Lower body half of a wheeled 28 g toy spider; it carries the drive. Datum: floor z 0, centre line x 0, y toward the tail, mm.

- Upper shell: meets at z 13 on two ovals, y −33.5 to 12 (25.6 wide) and 3.5 to 49.5 (35 wide). Tapping screws 1.7, from below, at (0, −28), (±9, 14.3), (0, 45.7).
- Gearbox cover: underside z 13.6, screws at (±5.4, 19.5); its lids over the wheels lie at z 13.1, with hoods for the tyres. Its fingers reach down to the shafts.
- Cross shafts (y, z): axles 1.5, body 1.9, at (26, 7); 1 mm pins at (31.3, 8.1), (34.8, 12.3), (10.6, 10).
- Gears 8.5 across; tyres 14.4 × 3 at x ±11.5, throwing dust.
- Leg bars 3.8 at x ±7, z 11.5; legs at y −19.5, −11.3, −4.3, 2.2. Levers on the pin at (10.6, 10) press the bars' arms down at y 2.2.
- Castor at (0, −18.6), sweeping radius 6.7.
- Palps and jaws: one moulding, lying on z 13 round the front screw; palp arms 4.2 thick run from (±6.5, −27.3), z 13.6, to (±15, −39.3), z 17.4.
- Switch 8.5 × 3.7 at y −7.2; charging socket 4.3 × 3.2 at y −2.5, its ears' underside at z 6, pulled by the plug.
- Floor clearance over 1.
- 200,000 a year.

So many shafts in one piece call for a moulding, and ABS holds its shape and takes tapping screws. The wall is 1.2 mm.

Every shaft lies in a U-shaped seat open at the top. Shafts drop straight in, and the core draws straight out without slides. The cover's fingers then hold the shafts down, as the levers push their pin up, and close the slots over the axles in the wells' walls. The axle seats are 0.05 mm wider than the axle, because they set the gear mesh.

Each tyre runs in its own well. The well's inner wall keeps dust off the gears and also bears the axle and the upper gear pin. The slot is 15 mm long, which leaves 0.3 at each end of the tyre. Recesses in the floor give the lowest gears 0.35 mm.

The leg bars rest on cross ribs between neighbouring legs, with a stop at each end. Switch and socket pockets share a wall and a rim at z 6, where the socket's ears lie and pass on the plug's pull. Case screws sit in deep wells, so 6 mm screws reach the shell. A lip 0.8 mm high locates the shell.

CAD program (CadQuery, mm):

```python
"""Belly plate."""

import math
import cadquery as cq

SIDES = (1, -1)  # left, right
WALL = 1.2
DRAFT = 0.6  # degrees, on ribs and bosses
SEAM_DRAFT = 2  # degrees, where the shells meet
PLAY = 0.1  # around bought parts
RUN = 0.05  # in the bores and seats that set a mesh or a swivel
FIT = 0.2  # of one moulding in another
END_PLAY = 0.2  # beside what turns
LEAD_IN = 0.3  # at seats, pockets and bores
SEAM = 13
HEAD = (((-33.5, 0, SEAM, SEAM), (-30, 7.8, 21.4, 9.6), (-23, 11.7, 24.8, 6.2), (-13, 12.8, 24.8, 3.6), (-3, 11.9, 23.5, 2.8), (5, 9.3, 21, 3.8), (12, 0, SEAM, SEAM)), (2.3, 2.7))
ABDOMEN = (((3.5, 0, SEAM, SEAM), (11, 11.5, 24.1, 4.6), (19, 16, 28.9, 2.1), (28, 17.5, 30, 1.5), (37, 16, 28.1, 2.7), (44, 11.6, 23.8, 5.6), (49.5, 0, SEAM, SEAM)), (2, 2.5))
DOMES = (HEAD, ABDOMEN)
LIP_STEP, LIP_HEIGHT = 0.6, 0.8
BAR_X, BAR_Z, BAR_D = 7, 11.5, 3.8  # the plain root bar rocks about this line
LEGS = (
    ((12.7, -19.5, BAR_Z), (19, -26.5, 24), (40.5, -45.5, 11.8), (46, -50.5, 11)),
    ((13, -11.3, BAR_Z), (22, -12.4, 21.7), (51, -15.5, 4.6), (58, -16.3, 3.7)),
    ((12.7, -4.3, BAR_Z), (21.5, -0.5, 21.5), (49, 9.7, 4.5), (55.5, 12.2, 3.6)),
    ((11, 2.2, BAR_Z), (16.5, 9.7, 19.7), (44, 25, 4.8), (50, 28.4, 3.8)),
)
STUB_D = 3.7
NOTCH_WIDTH = 5
NOTCH_SILL = 9.3
NOTCH_R = 1
NOTCH_LEAN = (-0.8, 0, 0, 0.8)  # the first and last are widened toward the side that their thighs lean to
SEATS_Y = [(LEGS[k][0][1] + LEGS[k + 1][0][1]) / 2 for k in (0, 2)]
ARM_Y = LEGS[3][0][1]
BAR_CHEEK_X, BAR_STOP = BAR_X - BAR_D / 2 - 1.1, 2  # inner face of its seats; how far the ribs at its ends reach outward from its axis
PALP = ((6.5, -27.3, 13.6), (15, -39.3, 17.4), (7.6, -49.4, 10.1))
PALP_ARM = ((0, 4.1), (0.55, 4.2), (0.56, 3.6), (1, 3.4))
WEB_WIDTH = 3.7
MODULE = 0.3
PINION_TEETH = 9
GEAR_TEETH = 27
SHIFT = 0.4
CENTRES = MODULE * (PINION_TEETH + GEAR_TEETH) / 2
TIP_R, TIP_GAP = MODULE * (GEAR_TEETH / 2 + 1 - SHIFT), 0.35
GEAR_FACE = 1.1
COMPOUND_LENGTH = 5
SECOND_RISE, FIRST_RISE = 12, 50  # degrees from shaft to shaft
PIN_D = 1
LEVER_PIN = 10
FIRST_PIN = 20
AXLE_D = 1.5
AXLE_BODY_D = 1.9
AXLE_END = 4
AXLE_LENGTH = 13.6
TRACK, AXLE_Y, WHEEL_D, WHEEL_WIDTH = 23, 26, 14, 3  # the track leaves room for the walls of the wells
HUB_BOSS_D = 3.4
TYRE_STRETCH = 0.4
WHEEL_GAP = 0.6
WELL_WALL, WELL_Y = 0.9, (17, 34.5)  # each wheel runs in a well of its own, shut off from the gears; its outer ends
CASTOR_Y = -18.6
CASTOR_WELL = ((7.3, 0), (7.2, 5.6), (5, 8.8))  # radius and height of the room that the wheel sweeps
AXLE = (AXLE_Y, WHEEL_D / 2)
SECOND = (AXLE[0] + CENTRES * math.cos(math.radians(SECOND_RISE)), AXLE[1] + CENTRES * math.sin(math.radians(SECOND_RISE)))
FIRST = (SECOND[0] + CENTRES * math.cos(math.radians(FIRST_RISE)), SECOND[1] + CENTRES * math.sin(math.radians(FIRST_RISE)))
MIDDLE_POST = 1  # half the thickness of the posts on the centre line
SECOND_X = MIDDLE_POST + END_PLAY  # inner end of the second gear and of the output gear
SIDE_POST_X = SECOND_X + COMPOUND_LENGTH + END_PLAY
FIRST_X = 3.3
WELL_X = FIRST_X + COMPOUND_LENGTH + END_PLAY  # the wall between gears and wheel
AXLE_STOP_X = PLAY + AXLE_LENGTH + END_PLAY
HUB_IN = PLAY + AXLE_LENGTH - AXLE_END
HUB_OUT = TRACK - HUB_IN
PIVOT = (10.6, 10)
LEVER_X = 2
LEVER_HUB = 3.8
SCREW_LENGTH = 6
PILOT_D, PILOT_DEPTH, CLEAR_D, BOSS_D = 1.35, 5.8, 1.9, 3.6
WELL_D, TOWER_D, TOWER_FLOOR = 3.7, 5.7, 1
FRONT_SCREW, SHOULDER_SCREW, TAIL_SCREW, COVER_SCREW = (0, -28), (9, 14.3), (0, 45.7), (5.4, 19.5)
CASE_SCREWS = [FRONT_SCREW, *((side * SHOULDER_SCREW[0], SHOULDER_SCREW[1]) for side in SIDES), TAIL_SCREW]
COVER_SCREWS = [(side * COVER_SCREW[0], COVER_SCREW[1]) for side in SIDES]
DECK_Z = 13.6
SWITCH_Y, SWITCH_Z, SWITCH_SIZE, SWITCH_LEVER, SWITCH_TRAVEL = -7.2, 4.6, (8.5, 3.7, 3.5), (2, 1.5, 3), 2
SOCKET_Y = -2.5
SOCKET_Z = 2.8
SOCKET_SIZE = (4.3, 3.2, 4.7)
SOCKET_EARS = (7.6, 2.2, 1.5)  # they lie on its pocket's rim, and take the plug's pull
POCKET_WALL, POCKET_TOP = 1, SOCKET_Z + SOCKET_SIZE[2] - SOCKET_EARS[2]  # the pockets of switch and socket share a wall, and so a rim
POSTS = (
    (AXLE, AXLE_D, -MIDDLE_POST, MIDDLE_POST, None, RUN),
    (SECOND, PIN_D, -MIDDLE_POST, MIDDLE_POST, None, 0),
    (SECOND, PIN_D, SIDE_POST_X, SIDE_POST_X + MIDDLE_POST, None, 0),
    (FIRST, PIN_D, FIRST_X - END_PLAY - WALL, FIRST_X - END_PLAY, None, 0),
    (PIVOT, PIN_D, LEVER_X + LEVER_HUB / 2 + END_PLAY, LEVER_PIN / 2 + 1, LEVER_PIN / 2, 0),
)
POST_CHEEK = 0.9  # beside a seat


def girth(rows, y, wall=0):
    """Half width, height over the seam and depth under it at y; with wall, those of the room inside."""
    if wall:
        steps = [math.pi * k / 16 for k in range(17)]
        return [min(girth(rows, y + wall * math.cos(t))[i] - wall * math.sin(t) for t in steps) for i in range(3)]
    shares = [math.prod((y - other[0]) / (row[0] - other[0]) for other in rows if other is not row) for row in rows]
    squares = [(half**2, (top - SEAM) ** 2, (SEAM - bottom) ** 2) for _, half, top, bottom in rows]
    return [math.sqrt(max(sum(share * square[i] for share, square in zip(shares, squares)), 0)) for i in range(3)]


def station(rows, turn, wall=0):
    """The y that lies turn degrees from the front pole toward the rear one."""
    front, back = rows[0][0] + wall, rows[-1][0] - wall
    return front + (back - front) * (1 - math.cos(math.radians(turn))) / 2


def rim(half, high, fullness, angle):
    """x and height on a cross section, angle degrees round from the left seam."""
    c, s = math.cos(math.radians(angle)), abs(math.sin(math.radians(angle)))
    r = (abs(c) ** fullness + s**fullness) ** (-1 / fullness)
    return (half - high * r * s * math.tan(math.radians(SEAM_DRAFT))) * r * c, high * r * s


def half_dome(dome, way, wall=0, past=0):
    """What lies above (way = 1) or below (-1) the seam, wall inside the skin, and reaching past the seam by past."""
    rows, fullness = dome
    level, sections = SEAM - way * past, []
    for turn in (3, *range(9, 172, 9), 177):
        y = station(rows, turn, wall)
        half, top, bottom = girth(rows, y, wall)
        high = (top if way > 0 else bottom) + past * math.sin(math.radians(turn)) ** 0.25
        points = [cq.Vector(x, y, level + way * rise) for x, rise in (rim(half, high, fullness[way < 0], angle) for angle in range(0, 181, 15))]
        arch = cq.Edge.makeSpline(points, parameters=list(range(len(points))))
        sections.append(cq.Wire.assembleEdges([arch, cq.Edge.makeLine(points[-1], points[0])]))
    return cq.Solid.makeLoft(sections)


def half_body(way, wall=0, past=0):
    head, abdomen = [half_dome(dome, way, wall, past) for dome in DOMES]
    return cq.Workplane(obj=head).union(abdomen)


def seam_prism(wall, low, high):
    """The outline of the seam, wall inside the skin, between two heights."""
    prisms = []
    for dome in DOMES:
        flat = cq.Workplane(obj=half_dome(dome, 1, wall)).faces("<Z").val()
        flat = flat.moved(cq.Location(cq.Vector(0, 0, low - SEAM)))
        prisms.append(cq.Solid.extrudeLinear(flat, cq.Vector(0, 0, high - low)))
    head, abdomen = prisms
    return cq.Workplane(obj=head).union(abdomen)


def stack(parts):
    """Several parts on one stack, to be joined or cut together."""
    return cq.Workplane().newObject([shape for part in parts for shape in part.vals()])


def taper(foot, tip):
    return abs(tip - foot) * math.tan(math.radians(DRAFT))


def rib(x0, x1, y0, y1, foot, tip):
    """A drafted block or pocket from height foot to height tip, where its sizes hold."""
    return (
        cq.Workplane(cq.Plane(((x0 + x1) / 2, (y0 + y1) / 2, foot), (1, 0, 0), (0, 0, tip - foot)))
        .rect(abs(x1 - x0) + 2 * taper(foot, tip), abs(y1 - y0) + 2 * taper(foot, tip))
        .extrude(abs(tip - foot), taper=DRAFT)
    )


def boss(at, d, foot, tip):
    """A drafted post or hole, d across at its tip."""
    return cq.Workplane(obj=cq.Solid.makeCone(d / 2 + taper(foot, tip), d / 2, abs(tip - foot), cq.Vector(*at, foot), cq.Vector(0, 0, tip - foot)))


def pilot(at, mouth, end):
    """A drafted pilot hole with a lead-in, which has its size where the screw grips. It starts just outside its boss."""
    lead_in = cq.Solid.makeCone(PILOT_D / 2 + LEAD_IN + PLAY, PILOT_D / 2, LEAD_IN + PLAY, cq.Vector(*at, mouth), cq.Vector(0, 0, end - mouth))
    return boss(at, PILOT_D - 2 * (taper(mouth, end) - taper(0, SCREW_LENGTH / 2)), mouth, end).union(lead_in)


def funnel(wide, long, y, top):
    """The lead-in of a pocket on the centre line."""
    return (
        cq.Workplane(cq.Plane((0, y, top + PLAY), (1, 0, 0), (0, 0, -1)))
        .rect(wide + 2 * (LEAD_IN + PLAY), long + 2 * (LEAD_IN + PLAY))
        .extrude(LEAD_IN + 2 * PLAY, taper=45)
    )


def seat(start, end, width, corner, depth, reach, way=1, mouth=None):
    """A drafted U along the line from start to end: its floor lies depth off the line, and it opens up (way = 1) or down.
    It has a lead-in at its mouth, if the height of that is given."""
    along = cq.Vector(end) - cq.Vector(start)
    flare = taper(-depth, reach)
    plane = cq.Plane(start, cq.Vector(0, 0, way).cross(along), along)
    corners = [(-width / 2, -depth), (width / 2, -depth), (width / 2 + flare, reach), (-width / 2 - flare, reach)]
    section = cq.Sketch().polygon([*corners, corners[0]]).vertices("<Y").fillet(corner).reset()
    slot = cq.Workplane(plane).placeSketch(section).extrude(along.Length)
    if mouth:
        low, high, wide = mouth - LEAD_IN, mouth + PLAY, width / 2 + LEAD_IN + PLAY
        slot = slot.union(cq.Workplane(plane).polyline([(-width / 2, low), (width / 2, low), (wide, high), (-wide, high)]).close().extrude(along.Length))
    return slot


def shaft_seat(start, end, d, beside, under=0, top=None):
    """A seat that opens at height top, or else just under the top of its shaft."""
    mouth = top - start[2] if top else seat_top(0, d)
    return seat(start, end, d + beside, 0.45 * d, d / 2 + under, mouth + d / 2, mouth=mouth)


def drum(shaft, r, x0, x1):
    """A cylinder about a cross shaft."""
    return cq.Workplane(cq.Plane((min(x0, x1), *shaft), (0, -1, 0), (1, 0, 0))).circle(r).extrude(abs(x1 - x0))


def seat_top(z, d):
    return z + d / 2 - PLAY


def both_sides(x0, x1):
    """A span of x, and its mirror image if it lies off the centre line."""
    return [(x0, x1)] if x0 == -x1 else [(x0, x1), (-x0, -x1)]


def leg_notches(level, way):
    """Openings for the legs, from level toward the seam."""
    return [
        seat((side * (BAR_X + 1), y + lean / 2, level), (side * (x + STUB_D), y + lean / 2, level), NOTCH_WIDTH + abs(lean), NOTCH_R, 0, abs(SEAM - level) + 2, way)
        for side in SIDES
        for ((x, y, _), *_), lean in zip(LEGS, NOTCH_LEAN)
    ]


def palp_line(side):
    return [cq.Vector(side * x, y, z) for x, y, z in PALP]


def palp_notches(way):
    width = PALP_ARM[1][1] + 2 * PLAY
    return [seat(root - (knee - root) * 0.1, root + (knee - root) * 0.45, width, 0.47 * width, width / 2, width, way) for root, knee, _ in map(palp_line, SIDES)]


def belly_openings():
    """Slots for the drive wheels, whose tyres grow on their hubs, and for the switch's lever."""
    wheels = (
        cq.Sketch()
        .push([(side * TRACK / 2, AXLE_Y) for side in SIDES])
        .rect(WHEEL_WIDTH + 2 * (WHEEL_GAP - 1.5 * PLAY), WHEEL_D + TYRE_STRETCH + WHEEL_GAP)
        .reset()
        .vertices()
        .fillet(0.8)
        .reset()
    )
    lever = (
        cq.Sketch()
        .push([(0, SWITCH_Y)])
        .rect(SWITCH_LEVER[0] + SWITCH_TRAVEL + 1, SWITCH_LEVER[1] + 1)
        .reset()
        .vertices()
        .fillet(0.4)
        .reset()
    )
    return stack([cq.Workplane("XY").placeSketch(slots).extrude(BAR_Z - 2) for slots in (wheels, lever)])


def castor_well():
    return (
        cq.Workplane("XZ", origin=(0, CASTOR_Y, 0))
        .polyline([(0, 0), *CASTOR_WELL, (0, CASTOR_WELL[-1][1])])
        .close()
        .revolve(360, (0, 0, 0), (0, 1, 0))
    )


def make_belly_plate():
    # for the switch and the charging socket: y, floor, size
    pockets = ((SWITCH_Y, SWITCH_Z, SWITCH_SIZE), (SOCKET_Y, SOCKET_Z - WALL, SOCKET_SIZE))
    bar_ends = (LEGS[0][0][1] - BAR_D / 2 - END_PLAY - WALL, ARM_Y + BAR_D / 2 + END_PLAY)

    room = half_body(-1, WALL, LIP_HEIGHT + END_PLAY)
    # a recess in the floor under each output gear
    room = room.union(stack([drum(AXLE, TIP_R + TIP_GAP, side * (PLAY + AXLE_END - GEAR_FACE - 2 * END_PLAY), side * (PLAY + AXLE_END + 2 * END_PLAY)) for side in SIDES]))
    room = room.cut(stack([boss(at, TOWER_D, 0, SEAM) for at in CASE_SCREWS]))
    room = room.cut(stack([boss(at, BOSS_D, 0, DECK_Z) for at in COVER_SCREWS]))
    for (y, z), d, x0, x1, _, beside in POSTS:
        half = (d + beside) / 2 + POST_CHEEK
        room = room.cut(stack([rib(*span, y - half, y + half, 0, seat_top(z, d)) for span in both_sides(x0, x1)]))
    for side in SIDES:
        # the second pin's side post is cut back round the first gear
        room = room.union(drum(FIRST, TIP_R + TIP_GAP, side * (SIDE_POST_X - LEAD_IN), side * (SIDE_POST_X + MIDDLE_POST + LEAD_IN)))
        # the wheel's well: a side wall, which also bears the axle and the first pin, and two walls out to the shell
        room = room.cut(rib(side * WELL_X, side * (WELL_X + WELL_WALL), WELL_Y[0] - LEAD_IN, WELL_Y[1], 0, SEAM))
        room = room.cut(stack([rib(side * WELL_X, side * 2 * WELL_X + side, y, y + WELL_WALL, 0, SEAM) for y in (WELL_Y[0], WELL_Y[1] - WELL_WALL)]))
        room = room.cut(rib(side * WELL_X, side * (FIRST_PIN / 2 + END_PLAY + POST_CHEEK), WELL_Y[1] - WELL_WALL, FIRST[0] + PIN_D / 2 + POST_CHEEK, 0, SEAM))
        # stop for the axle's end; cross ribs and end stops for the legs' root bar
        room = room.cut(rib(side * AXLE_STOP_X, side * (AXLE_STOP_X + 2 * WALL), AXLE_Y - HUB_BOSS_D / 2, AXLE_Y + HUB_BOSS_D / 2, 0, AXLE[1] + AXLE_D))
        room = room.cut(stack([rib(side * BAR_CHEEK_X, side * 2 * BAR_X, y - 0.5, y + 0.5, 0, seat_top(BAR_Z, BAR_D)) for y in SEATS_Y]))
        room = room.cut(stack([rib(side * (BAR_X - BAR_STOP / 2), side * (BAR_X + BAR_STOP), y, y + WALL, 0, BAR_Z + BAR_STOP / 2) for y in bar_ends]))
    for y, _, (wide, long, _) in pockets:
        grow = PLAY + POCKET_WALL
        room = room.cut(rib(-wide / 2 - grow, wide / 2 + grow, y - long / 2 - grow, y + long / 2 + grow, 0, POCKET_TOP))

    belly = half_body(-1).union(seam_prism(LIP_STEP + PLAY, SEAM, SEAM + LIP_HEIGHT)).cut(room)
    # no lip under the palps and jaws
    belly = belly.cut(
        cq.Workplane("XY", origin=(0, HEAD[0][0][0], SEAM)).box(4 * BAR_X, 2 * (PALP[0][1] + WEB_WIDTH / 2 - HEAD[0][0][0]), 2, centered=(True, True, False))
    )
    belly = belly.cut(stack([boss(at, WELL_D, 0, SEAM - TOWER_FLOOR) for at in CASE_SCREWS]))
    belly = belly.cut(cq.Workplane("XY", origin=(0, 0, SEAM - 2 * TOWER_FLOOR)).pushPoints(CASE_SCREWS).circle(CLEAR_D / 2).extrude(4 * TOWER_FLOOR))
    belly = belly.cut(stack([pilot(at, DECK_Z + PLAY, DECK_Z - PILOT_DEPTH - 2) for at in COVER_SCREWS]))
    for (y, z), d, x0, x1, blind, beside in POSTS:
        spans = both_sides(x0 - END_PLAY, blind + END_PLAY if blind else x1 + END_PLAY)
        belly = belly.cut(stack([shaft_seat((a, y, z), (b, y, z), d, beside) for a, b in spans]))
    for side in SIDES:
        belly = belly.cut(shaft_seat((side * (WELL_X - END_PLAY), *AXLE), (side * HUB_IN, *AXLE), AXLE_BODY_D, RUN, FIT, SEAM))
        belly = belly.cut(shaft_seat((side * (WELL_X - END_PLAY), *FIRST), (side * (FIRST_PIN / 2 + END_PLAY), *FIRST), PIN_D, 0, 0, SEAM))
        belly = belly.cut(shaft_seat((side * HUB_OUT, *AXLE), (side * AXLE_STOP_X, *AXLE), AXLE_D, 2 * END_PLAY, PLAY))  # room for the axle's end
        # the lever presses the bar down into its rear seat, and so up in its front one
        belly = belly.cut(stack([shaft_seat((side * BAR_X, y - 1, BAR_Z), (side * BAR_X, y + 1, BAR_Z), BAR_D, FIT, under) for y, under in zip(SEATS_Y, (FIT, 0))]))
    belly = belly.cut(stack([rib(-wide / 2 - PLAY, wide / 2 + PLAY, y - long / 2 - PLAY, y + long / 2 + PLAY, POCKET_TOP + 1, z) for y, z, (wide, long, _) in pockets]))
    belly = belly.cut(stack([funnel(wide + 2 * PLAY, long + 2 * PLAY, y, POCKET_TOP) for y, _, (wide, long, _) in pockets]))
    belly = belly.cut(stack([belly_openings(), castor_well()]))
    return belly.cut(stack(leg_notches(NOTCH_SILL, 1) + palp_notches(1)))


result = make_belly_plate()
```
